- Lower housing of a 90,000 rpm turbo pump: carries motor and bearing, pumps with its top face, sheds heat to a fan's air. Heights z from its foot, mm.
- Rotor's lowest disc: radius 32.5, underside z 86.25, clockwise from above; gap 0.25. It drags gas inward.
- First fixed ring: 70.9 across, underside z 88.1; brings 100 N from the inlet, besides the full pull of the upper housing's four screws, which squeeze it.
- Motor: 26 across, z 58 to 84, located by a 3 mm pin 10 behind the axis.
- Bearing: 16 x 5, from z 44, floating in O-rings of 1.5 cord. Its retainer and an oil cartridge screw in from below, M24 x 1.5; the cartridge's 30 mm head stops at z 10.
- Upper housing: bore 78, ends at z 85.5; M4 screws from below at ±32.5, ±32.5.
- Right: M16 x 1.5 outlet, z 25.
- Front: three-pin plug, z 64, 10 mm neck, M3 at x ±11; drive box, M4 at x ±38, z 6 and 72.
- Tray: M5 at ±32, ±15.
- 1,500 yearly.

Bearing, motor and top face must be true to one axis, as the rotor runs 0.25 mm away. So it is turned from 6061-T6, then milled. Aluminium also carries the motor's heat outward.

- **Top face:** eight spiral channels, 3.6 wide and 1.5 deep, lead gas inward to a ring-shaped well. A 7 mm duct takes it down to the outlet and leaves 1.5 mm of wall beside the motor.
- **Bearing seat:** its 16.3 mm bore gives the bearing 0.15 mm of play all round, so the O-rings carry it and can damp the rotor.
- **Upper joint:** a 77.9 mm spigot centres the upper housing. Its groove leaves 1.55 mm for a 2 mm cord, a squeeze of 22%.
- **Outside:** the head is 90 mm across flats. Below z 77 the body narrows to 48 mm front-to-back, which frees the upper housing's screws and gives the drive box a flat face.
- **Cooling:** three 4 mm grooves cut fins into the left and right sides.

CAD program (CadQuery, mm):

```python
"""Turbo body."""

from math import cos, radians, sin
import cadquery as cq

G_EIGHTH = 9.73
PITCH = {2: 0.4, 3: 0.5, 4: 0.7, 5: 0.8, 6: 1, 8: 1.25, G_EIGHTH: 0.907, 10: 1.5, 16: 1.5, 24: 1.5}
CLEAR = {3: 3.4, 4: 4.5, 5: 5.5, 6: 6.6}
PORT, PORT_L, SEAT_D, SEAT_H = 16, 21, 21.5, 1.5  # the outlet is M16 x 1.5, with its O-ring in a counterbore
TAPPED = {2: 3, 3: 5.5, 4: 10, 5: 13.5, 6: 14.5}  # depths of thread
GLAND_H = 1.15  # under a face, for a cord of 1.5
BODY_R, FLAT, WAIST, OVERHANG, JOINT, SPIGOT_R, RIM = 52, 45, 24, 77, 85, 39, 91
FIN_GROOVES, FIN_GAP, FIN_ROOT = (46, 55, 64), 4, 40
STACK_R = 36.5
WALL_R = 34
SLIP = 0.05
BACKING_Z = 25
DUCT_X = 18
DUCT_D = 7
HEAD_ROOM = (8, 4)
LEAD_Z = 64
LEAD_D = 10
LEAD_SEAT = 14.2
LEAD_SCREWS = (-11, 11)
ENVELOPE_SCREWS = [(x, y) for x in (-32.5, 32.5) for y in (-32.5, 32.5)]
TURBO_SCREWS = [(x, y) for x in (-32, 32) for y in (-15, 15)]
MOTOR_Z, MOTOR_R, WELL_R, WELL_Z = 58, 13, 22.5, 84
STATOR_PIN_Y, STATOR_PIN, PIN_SEAT = 10, 3, 4  # it turns the motor's sockets to the feedthrough; hollow, to vent its seat
BEARING_Z = 44
BEARING_R = 8
BEARING_H = 5
DAMPER_H, DAMPER_W, DAMPER_PLAY = 1.2, 1.25, 0.15  # the outer ring floats in three O-rings, which damp the rotor
RETAINER_TOP = BEARING_Z + 1.5
DRAG_Z = 86
DRAG_GAP = 0.25
DRAG_T = 4
DISC_T = 1.6
CHANNELS = 8
CHANNEL_W = 3.6
CHANNEL_H = 1.5
DISC_ROOM = DISC_T + 2 * DRAG_GAP
DISC_Z = [DRAG_Z + DRAG_GAP + k * (DISC_ROOM + DRAG_T) for k in range(4)]
DRAG_STATOR_Z = [z + DISC_T + DRAG_GAP for z in DISC_Z[:-1]]
RING_R = STACK_R - SLIP
NEST_R = 35.5
NEST_H = 1
BODY_TOP = DRAG_STATOR_Z[0] + DRAG_T + NEST_H
BODY_OUTSIDE = [(BODY_R, 0), (BODY_R, JOINT), (SPIGOT_R - SLIP, JOINT), (SPIGOT_R - SLIP, RIM - 0.5), (SPIGOT_R - 0.5, RIM), (RING_R, RIM), (RING_R, BODY_TOP)]
BODY_UPPER = [(NEST_R, BODY_TOP), (NEST_R, DRAG_STATOR_Z[0]), (WALL_R, DRAG_STATOR_Z[0]), (WALL_R, DRAG_Z), (WELL_R, DRAG_Z), (WELL_R, WELL_Z), (MOTOR_R, WELL_Z), (MOTOR_R, MOTOR_Z), (6.5, MOTOR_Z)]
DAMPER_R, DAMPER_TOP = BEARING_R + DAMPER_PLAY, BEARING_Z + BEARING_H + DAMPER_H
BODY_LOWER = [(15.5, 0), (15, 1.5), (15, 10), (12, 10), (12, RETAINER_TOP - 2.5), (11.25, RETAINER_TOP - 2.5), (11.25, RETAINER_TOP), (BEARING_R + DAMPER_W, RETAINER_TOP),
              (BEARING_R + DAMPER_W, RETAINER_TOP + 2), (DAMPER_R, RETAINER_TOP + 2), (DAMPER_R, DAMPER_TOP), (6.5, DAMPER_TOP)]
BODY_GLAND = SPIGOT_R - 1.55, JOINT + 1.3, JOINT + 4  # O-ring groove: root radius, from, to
DRIVE_Z = 39
DRIVE_SCREWS = [(x, y) for x in (-38, 38) for y in (-33, 33)]


def turned(points):
    """Half a section, (radius, height), revolved."""
    return cq.Workplane("XZ").polyline(points).close().revolve(360, (0, 0, 0), (0, 1, 0))


def facing_down(z):
    return cq.Workplane(cq.Plane((0, 0, z), (1, 0, 0), (0, 0, -1)))


def drill(body, face, places, d, depth):
    """Holes into a face, whose normal points out of the metal."""
    return body.cut(face.pushPoints(places).circle(d / 2).extrude(-depth))


def tap(body, face, places, m):
    depth = TAPPED[m]
    body = drill(body, face, places, m, depth)
    return drill(body, face, places, m - PITCH[m], depth + 2 * PITCH[m])


def drag_channel(inner, sweep_angle, hand=1):
    """Spiral channel; with hand 1 a disc turning clockwise drags the gas inward."""
    outer = WALL_R - CHANNEL_W / 2 - 0.2
    spiral = [(inner + (outer - inner) * k, radians(hand * (35 + sweep_angle * k))) for k in (0, 0.5, 1)]
    points = [cq.Vector(r * cos(a), r * sin(a), 0) for r, a in spiral]
    center = cq.Edge.makeThreePointArc(*points).arcCenter()

    def side(offset):
        moved = [p + (p - center).normalized() * offset for p in points]
        return [(p.x, p.y) for p in moved]

    far, near = side(CHANNEL_W / 2), side(-CHANNEL_W / 2)
    return (
        cq.Workplane("XY", origin=(0, 0, DRAG_Z))
        .moveTo(*far[0])
        .threePointArc(far[1], far[2])
        .tangentArcPoint(near[2], relative=False)
        .threePointArc(near[1], near[0])
        .tangentArcPoint(far[0], relative=False)
        .close()
        .extrude(-CHANNEL_H)
    )


def groove(root, z0, z1):
    return turned([(root, z0), (root + 30, z0), (root + 30, z1), (root, z1)])


body = turned(BODY_OUTSIDE + BODY_UPPER + BODY_LOWER[::-1])
body = body.cut(groove(*BODY_GLAND))
for z in FIN_GROOVES:
    body = body.cut(groove(FIN_ROOT, z, z + FIN_GAP))
body = body.intersect(cq.Workplane("XY").rect(2 * FLAT, 2 * FLAT).extrude(BODY_TOP))
body = body.cut(
    cq.Workplane("XY")
    .pushPoints([(0, -(FLAT + WAIST) / 2), (0, (FLAT + WAIST) / 2)])
    .rect(2 * FLAT, FLAT - WAIST)
    .extrude(OVERHANG)
)

channel = drag_channel(WELL_R - 0.5, 70)
for k in range(CHANNELS):
    body = body.cut(channel.rotate((0, 0, 0), (0, 0, 1), k * 360 / CHANNELS))

side_face = cq.Workplane("YZ", origin=(FLAT, 0, 0))
backing = [(0, BACKING_Z)]
body = drill(body, side_face, backing, SEAT_D, SEAT_H)
body = drill(body, side_face, backing, PORT, PORT_L)
body = drill(body, side_face, backing, PORT - PITCH[PORT], FLAT - DUCT_X)
body = drill(body, cq.Workplane("XY", origin=(0, 0, WELL_Z)), [(DUCT_X, 0)], DUCT_D, WELL_Z - BACKING_Z)
body = drill(body, cq.Workplane("XY", origin=(0, 0, MOTOR_Z)), [(0, STATOR_PIN_Y)], STATOR_PIN, PIN_SEAT + 0.5)

front = cq.Workplane("XZ", origin=(0, -WAIST, 0))
body = drill(body, front, [(0, LEAD_Z)], LEAD_SEAT, GLAND_H)
body = tap(body, front, [(x, LEAD_Z) for x in LEAD_SCREWS], 3)
body = drill(body, front, [(0, LEAD_Z)], LEAD_D, WAIST - MOTOR_R + 2)

body = drill(body, facing_down(OVERHANG), ENVELOPE_SCREWS, CLEAR[4], JOINT - OVERHANG)
body = drill(body, facing_down(OVERHANG), ENVELOPE_SCREWS, *HEAD_ROOM)
body = tap(body, facing_down(0), TURBO_SCREWS, 5)
body = tap(body, front, [(x, DRIVE_Z + y) for x, y in DRIVE_SCREWS], 4)

result = body
```
